A patient table's lift runs between two uprights; this is the near one.

Datum: floor, mid-plane and swivel axis, x toward the foot. It stands on a structural steel plate at z = 70, whose edge lies 195 mm from the mid-plane. A sheet cover lies against that same plane, with M4 screws at x = -60, z = 240 and 500, and M4 stays at x = -130, z = 100 and 385.

Four guide blocks, 48 wide and 84 long, centre on x = -105 and 10, z = 438 and 542. Their backs stand 173 mm from the mid-plane; keep 1 mm for shims. Each has four M6 threads, 35 mm apart. They arrive from above, already on their rails, and each pushes 8.7 kN fore or aft.

The ram passes 139 mm from the mid-plane. Stay below z = 575, and ahead of x = -142 below a line from (-165, 507) to (-142, 527). 300 a year.

The blocks push along the post's face, and screws alone would hold that only by friction. Each pair therefore sits in a groove 4 mm deep and 48.04 mm wide, whose shoulders take the push. The shim takes 1 mm of that depth, and the upper block has 64 mm of straight shoulder: 8,700 / (64 x 3) = 45 MPa.

The post is S355 plate, 25 mm thick, laser cut and welded to the plate below. Under the grooves 21 mm remain, enough to sink the M6 heads flush beneath the cover. Grooves and holes are made after welding, so heat can't pull them out of line. Two plain holes hold the post on the mill.

The grooves are open at the top and flare by 0.9 mm on each side there, as the blocks come down into them on their rails. The post ends at z = 570. Its head-end corner is cut back to x = -140 above z = 525, and slopes down to 505 at the front edge, to stay under the given line.

The model, in CadQuery:

```python
"""Near post."""

import math
import cadquery as cq

PITCH = {3: 0.5, 4: 0.7, 5: 0.8, 6: 1, 8: 1.25, 10: 1.5, 12: 1.75, 16: 2, 20: 2.5}
CLEARANCE = {3: 3.4, 4: 4.5, 5: 5.5, 6: 6.6, 8: 9, 10: 11, 12: 13.5, 16: 17.5}
SWIVEL_PLATE_HALF = 195
SWIVEL_PLATE_Z = (50, 70)
POST_X = (-165, 60)
POST_T = 25
POST_TOP = 570
POST_SEAT, SEAT_PLAY = 4, 0.04
GUIDE_BLOCK = (48, 84, 36)
GUIDE_HOLES = 17.5
POST_TOOLING = ((-48, 130), (-48, 450))
RAM_RAIL_X = (-105, 10)
RAM_BLOCK_Z = (438, 542)
POST_BROW = (-140, 505, 525)
SHEET_T = 1.5
SIDES = (-1, 1)

BLOCK_BOLTS = [
    (x + i * GUIDE_HOLES, z + j * GUIDE_HOLES)
    for x in RAM_RAIL_X for z in RAM_BLOCK_Z for i in SIDES for j in SIDES
]
PEDESTAL_BOLTS = [(-60, 240), (-60, 500)]
NOSE_FIXINGS = [(-130, 100), (-130, 385)]


def block_seat(x):
    """It flares at the top, where the blocks enter."""
    half, z0 = (GUIDE_BLOCK[0] + SEAT_PLAY) / 2, RAM_BLOCK_Z[0] - 58
    return (
        cq.Workplane("XZ")
        .polyline([
            (x - half, z0),
            (x + half, z0),
            (x + half, POST_TOP - 6),
            (x + half + 1.2, POST_TOP + 2),
            (x + half + 1.2, POST_TOP + 20),
            (x - half - 1.2, POST_TOP + 20),
            (x - half - 1.2, POST_TOP + 2),
            (x - half, POST_TOP - 6),
        ])
        .close()
        .extrude(SWIVEL_PLATE_HALF - POST_T + POST_SEAT)
        .edges("|Y").edges("<Z").fillet(9)
    )


post = (
    cq.Workplane("XZ", origin=(0, POST_T - SWIVEL_PLATE_HALF, 0))
    .polyline([
        (POST_X[0], SWIVEL_PLATE_Z[1]),
        (POST_X[1], SWIVEL_PLATE_Z[1]),
        (POST_X[1], POST_TOP),
        (POST_BROW[0], POST_TOP),
        (POST_BROW[0], POST_BROW[2]),
        (POST_X[0], POST_BROW[1]),
    ])
    .close()
    .extrude(POST_T)
)
post = post.edges("|Y").edges(">Z").edges(">X").fillet(10)
post = post.edges("|Y").edges(">Z").edges("<X").fillet(8)
# both corners of the brow
post = (
    post.edges("|Y")
    .edges(cq.selectors.BoxSelector(
        (POST_X[0] - 5, -SWIVEL_PLATE_HALF - 5, POST_BROW[1] - 5),
        (POST_BROW[0] + 5, POST_T - SWIVEL_PLATE_HALF + 5, POST_BROW[2] + 5),
    ))
    .fillet(10)
)

for x in RAM_RAIL_X:
    post = post.cut(block_seat(x))

# all holes start at the outer face
outside = cq.Workplane("XZ", origin=(0, -SWIVEL_PLATE_HALF, 0))
thread_end = math.ceil(1.6 * PITCH[4])

result = (
    post.copyWorkplane(outside)
    .pushPoints(POST_TOOLING)
    .hole(CLEARANCE[6])
    .copyWorkplane(outside)
    .pushPoints(BLOCK_BOLTS)
    .cskHole(CLEARANCE[6], 2 * 1.12 * 6, 90)
    .copyWorkplane(outside)
    .pushPoints(PEDESTAL_BOLTS)
    .hole(4, 10 + thread_end - SHEET_T)
    .copyWorkplane(outside)
    .pushPoints(NOSE_FIXINGS)
    .hole(4, 4 + 3 + thread_end)
)
```
